It carries a belt pulley at the end of a linear axis; the same piece, turned round, serves the other end. Datum: underside z = 0, pulley axis y = 0, middle x = 0.

- Two 25 x 47 x 12 mm bearings on the axis at z = 33, inner faces at x = ±15, each kept in by a DIN 472 circlip.
- The pulley is 22.1 mm wide over its 51 mm flanges. The 16 mm belt leaves toward +y at z = 8 to 11 and 55 to 58. A new belt is threaded from below.
- The beam's end is at y = 35. Its channel is 43 mm wide, z = 24.5 to 57. M5 screws come up at x = ±16, y = 43 and 57.
- A 20 mm wide carriage nose comes up to the beam's end above z = 46.
- Two 10 mm buffers with M4 studs stand at x = ±16, y = 53, z = 50.5 and push with 3.5 kN together.
- Motor bell on +x: four M5 on a 70 mm circle, centred on the axis.
- Belt pull 1 kN. 600 a year.

Both bearings must line up, so a 47 mm bore runs straight through and both seats are cut in one pass. The 51 mm flanges can't enter that way. The pulley comes from below, through a pocket 26 mm wide and 56 mm long.

The pocket ends in a round vault of 57 mm diameter. It turns the end of a new belt over the pulley, and at least 8 mm of roof remains above the pocket, measured under the flutes. Outside each circlip groove 3.1 mm of bore is left, chamfer included, which centres the motor bell.

The plug is 42.6 mm wide and enters the beam by 30 mm. Above z = 43 it splits into two horns, 18 mm long and 23 mm apart. They carry the buffers and let belt and carriage nose pass between them.

At 600 a year a slice of an extrusion in 6063-T6 gives the fluted outside cheaply. The rest is milled in four set-ups, then anodised black with the seats masked.

CAD program (CadQuery, mm):

```python
"""Housing. Origin on the underside, below the pulley axis; the plug points to +y."""

import math
import cadquery as cq

M3, M4, M5, M6 = 3, 4, 5, 6
PITCH = {M3: 0.5, M4: 0.7, M5: 0.8, M6: 1.0}
DRILL_POINT = 140
RUN_OUT = 3  # pitches drilled past a blind thread
LEAD_IN = 0.5
BEAM = 60
CHANNEL = 43
FLOOR_Z = 24.5
ROOF_Z = 57
HOUSING, HOUSING_WIDTH, HOUSING_CHAMFER = 70, 64, 3
FLUTE_WIDTH, FLUTE_DEPTH, FLUTE_SPACING = 14, 1, 25
AXIS_Z = 33
MOTOR_CIRCLE, MOTOR_THREAD = 70, 10  # four M5 on PCD 70, the pattern of a 60 mm servo flange
NOTCH = 9.5  # at the foot of each mouth, under the circlip's gap
POCKET_WIDTH, POCKET_REACH, POCKET_CORNER, VAULT = 26, 28, 6.5, 57
PLUG_WIDTH, PLUG_LENGTH, PLUG_TOP, PLUG_CORNER, PLUG_CHAMFER = CHANNEL - 0.4, 30, ROOF_Z - 1, 2, 1
PLUG_STEP, HORN_LENGTH = 43, 18  # above the step the plug ends in two horns, which carry the buffers
PLUG_SCREW_X, PLUG_SCREW_Y, PLUG_THREAD = 16, (8, 22), 11.5
WINDOW_WIDTH, WINDOW_CORNER, WINDOWS_Z = 23, 4.9, ((5, 15), (PLUG_STEP, BEAM))
COVER_WIDTH = 49
COVER_LENGTH = 59.5
COVER_CORNER = 5
COVER_PLAY = 0.25
COVER_RECESS, COVER_SCREWS, COVER_THREAD = 3.2, (35, 34), 6.5
BEARING_OUTSIDE = 47
BEARING_WIDTH = 12
BEARING_X = 15  # inner face
CLIP_X = BEARING_X + BEARING_WIDTH
CLIP_GROOVE = 49.5
CLIP_GROOVE_WIDTH = 1.85
BUFFER_THREAD = 9.5
BUFFER_X = 16
BUFFER_Z = 50.5
SIDES = (-1, 1)
PLUG_SCREWS = [(s * PLUG_SCREW_X, HOUSING / 2 + y) for y in PLUG_SCREW_Y for s in SIDES]
COVER_HOLES = [(s * COVER_SCREWS[0] / 2, t * COVER_SCREWS[1] / 2) for s in SIDES for t in SIDES]
MOTOR_HOLES = [(s * MOTOR_CIRCLE / math.sqrt(8), AXIS_Z + t * MOTOR_CIRCLE / math.sqrt(8)) for s in SIDES for t in SIDES]


def tan(degrees):
    return math.tan(math.radians(degrees))


def both_sides(half):
    """A whole outline from its right half."""
    return half + [(-x, y) for x, y in reversed(half)]


def blind_threads(plane, points, d, depth):
    """Blind tapped holes from the plane downward: thread, run-out and drill point."""
    core, floor = (d - PITCH[d]) / 2, depth + RUN_OUT * PITCH[d]
    hole = (
        cq.Workplane("XZ")
        .polyline([(0, 0), (0, -floor - core / tan(DRILL_POINT / 2)), (core, -floor), (core, -depth), (d / 2, -depth), (d / 2, 0)])
        .close()
        .revolve(360, (0, 0), (0, 1))
        .val()
    )
    return cq.Workplane(plane).pushPoints(points).eachpoint(lambda place: hole.moved(place), True)


def flutes():
    """The shallow flutes of the housing's top and outer end."""
    half = FLUTE_WIDTH / 2
    outline = both_sides([(half - FLUTE_DEPTH, -FLUTE_DEPTH), (half, 0)])
    cuts = cq.Workplane("YZ")
    for s in SIDES:
        middle = s * FLUTE_SPACING / 2
        cuts = cuts.polyline([(middle + u, HOUSING + v) for u, v in outline]).close()
        cuts = cuts.polyline([(-HOUSING / 2 - v, HOUSING / 2 + middle + u) for u, v in outline]).close()
    return cuts.extrude(HOUSING_WIDTH / 2, both=True)


def cross_cylinder(diameter, width):
    """A cylinder on the pulley axis, centred in the housing's width."""
    return cq.Workplane("YZ", origin=(0, 0, AXIS_Z)).circle(diameter / 2).extrude(width / 2, both=True)


def rounded(width, height, corner):
    return cq.Sketch().rect(width, height).vertices().fillet(corner)


face = HOUSING / 2
housing = (
    cq.Workplane("XY")
    .box(HOUSING_WIDTH, HOUSING, HOUSING, centered=(True, True, False))
    .edges("|X")
    .chamfer(HOUSING_CHAMFER)
    .cut(cross_cylinder(BEARING_OUTSIDE, HOUSING_WIDTH))
    .faces("<X or >X")
    .edges()
    .chamfer(LEAD_IN)
    .cut(flutes())
)
for s in SIDES:
    groove = cq.Workplane("YZ", origin=(s * CLIP_X, 0, AXIS_Z)).circle(CLIP_GROOVE / 2).extrude(s * CLIP_GROOVE_WIDTH)
    notch = (
        cq.Workplane("YZ", origin=(s * CLIP_X, 0, AXIS_Z - BEARING_OUTSIDE / 2))
        .circle(NOTCH / 2)
        .extrude(s * (HOUSING_WIDTH / 2 - CLIP_X))
    )
    housing = housing.cut(groove).cut(notch)
motor_side = cq.Plane((HOUSING_WIDTH / 2, 0, 0), (0, 1, 0), (1, 0, 0))
housing = housing.cut(blind_threads(motor_side, MOTOR_HOLES, M5, MOTOR_THREAD))

# Plug that locates the housing in the beam's channel
for top, length in ((PLUG_TOP, HORN_LENGTH), (PLUG_STEP, PLUG_LENGTH)):
    housing = housing.union(
        cq.Workplane("XZ", origin=(0, face, (FLOOR_Z + top) / 2))
        .placeSketch(rounded(PLUG_WIDTH, top - FLOOR_Z, PLUG_CORNER))
        .extrude(-length)
    )
housing = housing.faces(">Y").edges().chamfer(PLUG_CHAMFER)

# Pulley pocket and its cover's recess, from below; the round vault leads the belt's end over the pulley to the upper window
pocket = cq.Workplane("XY").placeSketch(rounded(POCKET_WIDTH, 2 * POCKET_REACH, POCKET_CORNER)).extrude(AXIS_Z)
upper_pocket = (
    cq.Workplane("XY", origin=(0, POCKET_REACH / 2, 0))
    .placeSketch(rounded(POCKET_WIDTH, POCKET_REACH, POCKET_CORNER))
    .extrude(AXIS_Z + POCKET_REACH)
)
recess = (
    cq.Workplane("XY")
    .placeSketch(rounded(COVER_WIDTH + 2 * COVER_PLAY, COVER_LENGTH + 2 * COVER_PLAY, COVER_CORNER + COVER_PLAY))
    .extrude(COVER_RECESS)
)
housing = housing.cut(pocket).cut(upper_pocket).cut(cross_cylinder(VAULT, POCKET_WIDTH)).cut(recess)
recess_rim = housing.faces("<Z").val().innerWires()[0].Edges()
housing = housing.newObject(recess_rim).chamfer(LEAD_IN)

# Windows for both runs of the belt
for low, high in WINDOWS_Z:
    housing = housing.cut(
        cq.Workplane("XZ", origin=(0, POCKET_REACH - POCKET_CORNER, (low + high) / 2))
        .placeSketch(rounded(WINDOW_WIDTH, high - low, WINDOW_CORNER))
        .extrude(-HOUSING)
    )

plug_underside = cq.Plane((0, 0, FLOOR_Z), (-1, 0, 0), (0, 0, -1))
cover_seat = cq.Plane((0, 0, COVER_RECESS), (-1, 0, 0), (0, 0, -1))
horn_ends = cq.Plane((0, face + HORN_LENGTH, 0), (0, 0, 1), (0, 1, 0))
housing = (
    housing.cut(blind_threads(plug_underside, PLUG_SCREWS, M5, PLUG_THREAD))
    .cut(blind_threads(cover_seat, COVER_HOLES, M3, COVER_THREAD))
    .cut(blind_threads(horn_ends, [(BUFFER_Z, s * BUFFER_X) for s in SIDES], M4, BUFFER_THREAD))
)

result = housing
```
